On a subsea gripper, a ball nut has to push and pull a rod that turns freely, and this carrier links the two. The datum is the nut's shoulder. The nut's nose is M26 x 1 and 9 mm long, and its 16 mm screw reaches up to 21 mm ahead. The rod's neck is 9.95 mm in diameter and 18.1 mm long between its heads, and runs with a 10 x 24 x 4 mm thrust bearing at each end. The rear head, 23 mm across with its screw, is 10 mm deep. Everything slides 18.2 mm in a 30 mm aluminium tube, which has a 6.1 mm wide slot through its wall for a 6 mm guide pin. The force is 5.6 kN at peak either way, and the nut's torque 2 N m. It runs in oil. Quantity: 30 a year.

It slides in an aluminium tube and the rod's neck turns in it, so I choose phosphor bronze, turned from bar to 29.9 mm for 0.1 mm of play.

The neck's 18.1 mm less two 4 mm bearings leaves a 10 mm web with 0.1 mm of play. The web lies 37 to 47 mm from the nut. Behind it a 24.5 mm room takes the rear bearing, head and screw, and the ball screw's tip still stops about 2 mm short of them.

The thread for the nut is 8 mm long. The weakest section is the relief behind it, 26.4 mm across: 155 mm2 carry 5.6 kN at 36 MPa.

The guide pin's hole is reamed to 5.98 mm through the middle of the web, where there is 9.9 mm of metal to hold it. It has only the nut's 2 N m to resist, about 110 N at the slot.

The part in FreeCAD (millimetres):

```python
"""Jaw carrier. The push rod's neck turns in its web, between two thrust bearings."""

import FreeCAD as App
import Part
from FreeCAD import Vector

RUN = 0.05
SCREW_BEARING = (10, 30, 9)
NUT_NOSE = 9
JAW_NUT_THREAD = 26
JAW_CARRIER = 47
SWIVEL_WEB = 10
THRUST_BEARING = (10, 24, 4)
GUIDE_PIN_SEAT = 5.98


def triples(points):
    return zip(points[-1:] + points[:-1], points, points[1:] + points[:1])


def section(*points):
    """Half section of a turned piece from (diameter, z); a third number chamfers that corner."""
    corners = []
    for a, p, b in triples([(Vector(p[0] / 2, 0, p[1]), p[2] if len(p) > 2 else 0) for p in points]):
        if p[1]:
            corners += [p[0] + (q[0] - p[0]).normalize() * p[1] for q in (a, b)]
        else:
            corners.append(p[0])
    return Part.Face(Part.makePolygon(corners + corners[:1]))


SWIVEL_Z, GUIDE_PIN_Z = JAW_CARRIER - SWIVEL_WEB, JAW_CARRIER - SWIVEL_WEB / 2

outside, room, neck = SCREW_BEARING[1] - 2 * RUN, THRUST_BEARING[1] + 0.5, THRUST_BEARING[0] + 0.1
profile = section((JAW_NUT_THREAD, 0), (outside, 0, 0.6), (outside, JAW_CARRIER, 0.6), (neck, JAW_CARRIER, 0.5), (neck, SWIVEL_Z), (room, SWIVEL_Z), (room, NUT_NOSE + 1),
                  (JAW_NUT_THREAD + 0.4, NUT_NOSE + 1), (JAW_NUT_THREAD + 0.4, NUT_NOSE - 1), (JAW_NUT_THREAD, NUT_NOSE - 1))
part = profile.revolve(Vector(0, 0, 0), Vector(0, 0, 1), 360)
part = part.cut(Part.makeCylinder(GUIDE_PIN_SEAT / 2, 12, Vector(SCREW_BEARING[1] / 2, 0, GUIDE_PIN_Z), Vector(-1, 0, 0)))

result = part
Part.show(result)
```
